- Closes the lower end of a micro servo's metal case and takes the threads of its four screws.
- Datum: middle of the base, z up, x toward the lead.
- Meets the case above at z 8.2; that section is 23 x 12 mm with 1 mm corners. In its +x half is a recess reaching x 10.8 and y ±5.3, corners cut 2.5 mm. A circuit board lies in it, underside at z 8.9.
- Motor: 12 mm across, axis at x -5.15, lower end at z 3.1, with solder tags 1.2 mm below that.
- Screws: M1.2 on a 20.8 x 9.8 mm grid, tips at z 6.3.
- A soft lead bush, 4.6 mm wide, sits in the +x end wall from z 4.2 to the seam. Its flange, 5.6 mm wide, 0.8 mm thick and 2.8 mm high, lies inside that wall. The bush is fitted from above and must not pull out.
- Takes heat from the board through two soft pads, 4 mm wide and 1 mm thick. They stand against the side walls at x 5.2, on a 0.2 mm insulating film on the floor, and press the board up. Dry use, -15 to 70 °C.
- 10,000 a year.

The motor is as wide as the case, so the cup needs walls too thin to cast well. It is milled from 6061-T6 bar in two set-ups; aluminium also spreads the board's heat.

The motor's bore is 12.1 mm, which leaves it clear and keeps 0.3 mm of end wall. At the sides the wall would run out to nothing, so a 3 mm slot removes the thinnest part and leaves 0.14 mm at its edges. Below z 3 the cavity narrows but stays open for the tags. Beside the electronics the walls are 1.3 mm, and the floor is 0.8 mm.

A lip 0.6 mm high enters the recess above with 0.03 mm play a side, and stops 0.1 mm short of the board.

The screws form their threads in 1.1 mm pilots, 3 mm deep, so the tips stay 1.1 mm off the bottom. The lead's notch is open at the top, and its flared mouth keeps the bush from being drawn inward. The bush's flange, 0.5 mm wider than the notch on each side, keeps it from being pulled out.

The model, in build123d:

```python
"""Bottom cup. Origin: the middle of the base."""

import math
from typing import NamedTuple
from build123d import *

LENGTH, WIDTH, CORNER_R = 23, 12, 1
LOWER_SEAM_Z = 8.2
EDGE_BREAK = 0.15
SLOT_W = 3
SLOT_Z = 3
SCREW_GRID = (20.8, 9.8)
SCREW_HOLE_D, SCREW_PILOT_D, SCREW_PILOT_DEPTH = 1.4, 1.1, 3  # the usual hole for forming M1.2
WALL, FLOOR = 0.7, 0.8
ROOM_CHAMFER, ROOM_R = 2.5, 2.2  # solid corners round the screws
LIP_H, LIP_PLAY = 0.6, 0.03  # the lips that locate both seams, play a side
LEDGE = 0.6  # the cup's lip and the shoulder over the board
LEAD_IN = 0.3
REBATE_X = 0


class Gear(NamedTuple):
    """Involute teeth; shift, addendum, thinning and the generating rack's tip radius are in modules."""

    module: float
    teeth: int
    shift: float
    addendum: float = 1
    thinning: float = 0.06
    root_fillet: float = 0.38
    pressure_angle: float = 20

    @property
    def pitch_r(self):
        return self.module * self.teeth / 2

    @property
    def tip_r(self):
        return self.pitch_r + self.module * (self.addendum + self.shift)

    @property
    def root_r(self):
        return self.pitch_r - self.module * (1.25 - self.shift)


SHIFT, TOPPED = 0.4, 0.95  # keep eleven teeth free of undercut, and leave their tips a land
MOTOR_PINION = Gear(0.2, 8, 0.5, 0.85)  # comes fitted to the motor
WHEEL_1 = Gear(0.2, 33, -MOTOR_PINION.shift, thinning=0.16)
COARSE_PINION, OUTPUT_WHEEL = Gear(0.3, 11, SHIFT, TOPPED, thinning=0.025), Gear(0.3, 33, -SHIFT, thinning=0.025)
OUTPUT_X = 5.55
MIDDLE_PIN_X = OUTPUT_X - OUTPUT_WHEEL.pitch_r - COARSE_PINION.pitch_r
MOTOR_X = MIDDLE_PIN_X - WHEEL_1.pitch_r - MOTOR_PINION.pitch_r
CUP_BORE_D = 12.1
BOARD_END_PLAY = 0.1
LIP_Z = LOWER_SEAM_Z + LIP_H
BOARD_Z = LIP_Z + BOARD_END_PLAY  # the pads press it up against its shoulder
NOTCH_W, NOTCH_Z, NOTCH_FLARE = 4.6, 4.2, 0.7  # the lead leaves the end of the cup, under the output
UP = (Align.CENTER, Align.CENTER, Align.MIN)
SCREW_PLACES = [(p.position.X, p.position.Y) for p in GridLocations(*SCREW_GRID, 2, 2)]
END_WALL = WALL + LEDGE


def case_outline():
    with BuildSketch() as outline:
        RectangleRounded(LENGTH, WIDTH, CORNER_R)
    return outline.sketch


def room_outline(inset=0.0, start=None):
    """The plan of the room inside the walls; with start, only the output end from that x on."""
    x, y = LENGTH / 2 - WALL - inset, WIDTH / 2 - WALL - inset
    cut = ROOM_CHAMFER - inset * (2 - math.sqrt(2))
    right = [(x - cut, -y), (x, cut - y), (x, y - cut), (x - cut, y)]
    left = [(-a, -b) for a, b in right] if start is None else [(start + inset, y), (start + inset, -y)]
    with BuildSketch() as outline:
        Polygon(*right, *left, align=None)
        fillet(outline.vertices(), ROOM_R - (inset if inset < LEDGE else 0))
    return outline.sketch


def bay_outline(inset=0.0):
    """The electronics bay: open to the motor, with a round end under it."""
    half = WIDTH / 2 - END_WALL - inset
    with BuildSketch() as outline:
        add(room_outline(LEDGE + inset))
        split(bisect_by=Plane.YZ.offset(MOTOR_X))
        with Locations((MOTOR_X, 0)):
            Circle(half)
    return outline.sketch


def notch_edge():
    """One flank of the lead's notch, from inside the cup out to the flared mouth: (x, y) points."""
    end, side = LENGTH / 2, NOTCH_W / 2
    return [(end - 2 * END_WALL, side), (end - NOTCH_FLARE, side), (end, side + NOTCH_FLARE)]


def notch_outline():
    with BuildSketch() as outline:
        Polygon(*[(x, -y) for x, y in notch_edge()], *reversed(notch_edge()), align=None)
    return outline.sketch


def cup_lip_outline():
    with BuildSketch() as outline:
        add(room_outline(LIP_PLAY, start=REBATE_X))
        split(bisect_by=Plane.YZ.offset(REBATE_X + ROOM_R))
    return outline.sketch


with BuildPart() as cup:
    extrude(case_outline(), LOWER_SEAM_Z)
    chamfer(cup.faces().sort_by(Axis.Z)[0].edges(), EDGE_BREAK)
    extrude(Plane.XY.offset(LOWER_SEAM_Z) * cup_lip_outline(), LIP_H)
    chamfer(cup.faces().sort_by(Axis.Z)[-1].edges(), LEAD_IN)
    extrude(Plane.XY.offset(FLOOR) * bay_outline(), BOARD_Z, mode=Mode.SUBTRACT)
    with Locations((MOTOR_X, 0, SLOT_Z)):
        Cylinder(CUP_BORE_D / 2, BOARD_Z, align=UP, mode=Mode.SUBTRACT)
        Box(SLOT_W, WIDTH, BOARD_Z, align=UP, mode=Mode.SUBTRACT)
    extrude(Plane.XY.offset(NOTCH_Z) * notch_outline(), BOARD_Z, dir=(0, 0, 1), mode=Mode.SUBTRACT)
    with Locations(*[(x, y, LOWER_SEAM_Z) for x, y in SCREW_PLACES]):
        CounterSinkHole(SCREW_PILOT_D / 2, SCREW_HOLE_D / 2, SCREW_PILOT_DEPTH, 90)

result = cup.part
```
